Needed: a lid for the open side of a plastic worm gearbox on a motorcycle. Heights are from the housing's rim, downwards.
- The housing is 67.3 mm across outside. Its top 2.4 mm is stepped in to 65.1 mm and carries an O-ring of 65 × 1.5 mm, which the lid must squeeze radially by about a fifth.
- Three ledges, at 0, 90 and 180 degrees, each 14.5 degrees long, have undersides that slope from 4.1 to 5.4 mm down. The motor fills the fourth quarter, 37 mm from the axis. Beside it a screw boss, its top 3.8 mm down, comes to 35 mm from the axis.
- A turning shaft ends 2.5 mm down at the centre.
- A rubber plug with a 3.6 mm neck closes a central hole of 3.2 mm from inside. Its head is 0.8 mm thick, and its barb stands 0.6 mm beyond the sheet.
- Rain, wash water and stones. It isn't opened again.
- 15,000 a year.

A lid that is never opened needs no screws. I draw a shallow cup from 0.76 mm galvanised steel, 69 mm across and 6.2 mm deep, and fold its rim inwards by 0.7 mm under the three ledges.

The inside of the rim is 67.48 mm, which leaves the O-ring 1.2 mm of its 1.5, a squeeze of 20 per cent. The ring stands out to about 68.1 mm before fitting, so a straight rim would cut it. A lead-in of 20 degrees, 1.1 mm long, opens the mouth to 68.3 mm.

Six sectors are sunk 1.3 mm into the top. The spokes left between them, 6.2 mm wide, stiffen the thin disc. A central dimple 1 mm deep keeps the plug's barb 0.4 mm below the outer face, out of harm's way, and the plug's head still clears the shaft by 0.7 mm.

Blanking, drawing, embossing and piercing are all press strokes, which suits the volume.

CAD program (FreeCAD, mm):

```python
"""Gear cover. z runs upwards: the housing's rim is at z = 21.2, the lid's outer face at z = 22."""

import math
import FreeCAD as App
import Part
from FreeCAD import Vector

COVER_D, COVER_T, COVER_Z, COVER_SKIRT, COVER_EDGE = 69, 0.76, 22, 6.2, 1.7
SECTORS, SECTOR_R, SPOKE_W, SECTOR_CORNER, SECTOR_DEPTH, EMBOSS_SLOPE, EMBOSS_BLEND = 6, 28.3, 6.2, 3, 1.3, 36, 0.8
DIMPLE_D, DIMPLE_DEPTH, COVER_HOLE = 8.4, 1, 3.2
COVER_TURN, FOLDS, FOLD_ARC, FOLD_H, FOLD_IN = 35, (0, 90, 180), 13.5, 1.5, 0.7  # the rim is folded in at three places
RIM_LEAD_L, RIM_LEAD_ANGLE = 1.1, 20  # a lead-in, coined inside the rim, takes the cover over its greased seal

ORIGIN, AXIS = Vector(0, 0, 0), Vector(0, 0, 1)


def polar(radius, angle, z=0):
    return Vector(radius * math.cos(math.radians(angle)), radius * math.sin(math.radians(angle)), z)


def slope(angle):
    return math.tan(math.radians(angle))


def turned(*points):
    """A solid of revolution about z through points (radius, z) or (radius, z, edge radius)."""
    places = [Vector(p[0], 0, p[1]) for p in points]
    corners = []
    for i, p in enumerate(points):
        corner = places[i]
        if len(p) == 2:
            corners.append([corner])
            continue
        back = (places[i - 1] - corner).normalize()
        ahead = (places[(i + 1) % len(places)] - corner).normalize()
        half = back.getAngle(ahead) / 2
        run = p[2] / math.tan(half)
        middle = (back + ahead).normalize() * (p[2] / math.sin(half) - p[2])
        corners.append([corner + back * run, corner + middle, corner + ahead * run])
    edges = []
    for i, corner in enumerate(corners):
        if len(corner) == 3:
            edges.append(Part.Arc(*corner).toShape())
        edges.append(Part.makeLine(corner[-1], corners[(i + 1) % len(corners)][0]))
    return Part.Face(Part.Wire(edges)).revolve(ORIGIN, AXIS, 360)


def arc_of(points, middle, arc):
    """So many degrees of a solid of revolution about z, through points (radius, z)."""
    outline = [Vector(r, 0, z) for r, z in points]
    section = Part.Face(Part.makePolygon(outline + outline[:1]))
    return section.revolve(ORIGIN, AXIS, arc).rotated(ORIGIN, AXIS, middle - arc / 2)


def sector_outline(offset, z):
    """The rounded outline of the sector about +x at height z, grown by an offset."""
    half, radius = 180 / SECTORS, SECTOR_CORNER + offset
    inset, reach = SPOKE_W / 2 + SECTOR_CORNER, SECTOR_R - SECTOR_CORNER
    turn = half - math.degrees(math.asin(inset / reach))
    inner = Vector(inset / math.sin(math.radians(half)), 0, z)
    right, left = polar(reach, -turn, z), polar(reach, turn, z)
    side = half + 90  # direction from a corner's centre to the straight side
    return Part.Wire([
        Part.makeCircle(radius, inner, AXIS, side, 360 - side),
        Part.makeLine(inner + polar(radius, -side), right + polar(radius, -side)),
        Part.makeCircle(radius, right, AXIS, -side, -turn),
        Part.makeCircle(SECTOR_R + offset, Vector(0, 0, z), AXIS, -turn, turn),
        Part.makeCircle(radius, left, AXIS, turn, side),
        Part.makeLine(left + polar(radius, side), inner + polar(radius, side)),
    ])


SKIRT_R, SKIRT_Z = COVER_D / 2 - COVER_T, COVER_Z - COVER_SKIRT  # inside the cover's rim
RIM_LEAD = RIM_LEAD_L * slope(RIM_LEAD_ANGLE)


def cover_form(depth):
    """The solid under the cover's outer face (depth 0) or under its inner one (depth COVER_T)."""
    top, shift = COVER_Z - depth, depth * slope(EMBOSS_SLOPE / 2)
    dimple_r, run = DIMPLE_D / 2 + shift, DIMPLE_DEPTH / slope(EMBOSS_SLOPE)
    mouth = [(SKIRT_R + RIM_LEAD, SKIRT_Z), (SKIRT_R, SKIRT_Z + RIM_LEAD_L)] if depth else [(COVER_D / 2, SKIRT_Z)]
    form = turned((0, SKIRT_Z), *mouth, (COVER_D / 2 - depth, top, COVER_EDGE - depth), (dimple_r, top, EMBOSS_BLEND + COVER_T - depth),
                  (dimple_r - run, top - DIMPLE_DEPTH, EMBOSS_BLEND + depth), (0, top - DIMPLE_DEPTH))
    sector = Part.makeLoft([sector_outline(shift, top),
                            sector_outline(shift - SECTOR_DEPTH / slope(EMBOSS_SLOPE), top - SECTOR_DEPTH)], True, True)
    for i in range(SECTORS):
        form = form.cut(sector.rotated(ORIGIN, AXIS, (i + 0.5) * 360 / SECTORS - COVER_TURN))
    for z, radius in ((top, EMBOSS_BLEND + COVER_T - depth), (top - SECTOR_DEPTH, EMBOSS_BLEND + depth)):
        form = form.makeFillet(radius, [e for e in form.Edges if abs(e.CenterOfMass.z - z) < 0.01
                                        and DIMPLE_D / 2 < math.hypot(e.CenterOfMass.x, e.CenterOfMass.y) < SECTOR_R + 1])
    return form


def cover_blank():
    """The cover as drawn, before its rim is folded."""
    hole = Part.makeCylinder(COVER_HOLE / 2, COVER_SKIRT, Vector(0, 0, SKIRT_Z))
    return cover_form(0).cut(cover_form(COVER_T)).cut(hole)


top, tip = SKIRT_Z + FOLD_H, SKIRT_R - FOLD_IN
cover = cover_blank()
for turn in FOLDS:
    cover = cover.cut(arc_of(((tip, SKIRT_Z), (COVER_D, SKIRT_Z), (COVER_D, top), (tip, top)), turn, FOLD_ARC))
    cover = cover.fuse(arc_of(((tip, SKIRT_Z), (tip + COVER_T - RIM_LEAD, SKIRT_Z), (SKIRT_R + COVER_T, top), (SKIRT_R, top)), turn, FOLD_ARC))

result = cover
Part.show(result)
```
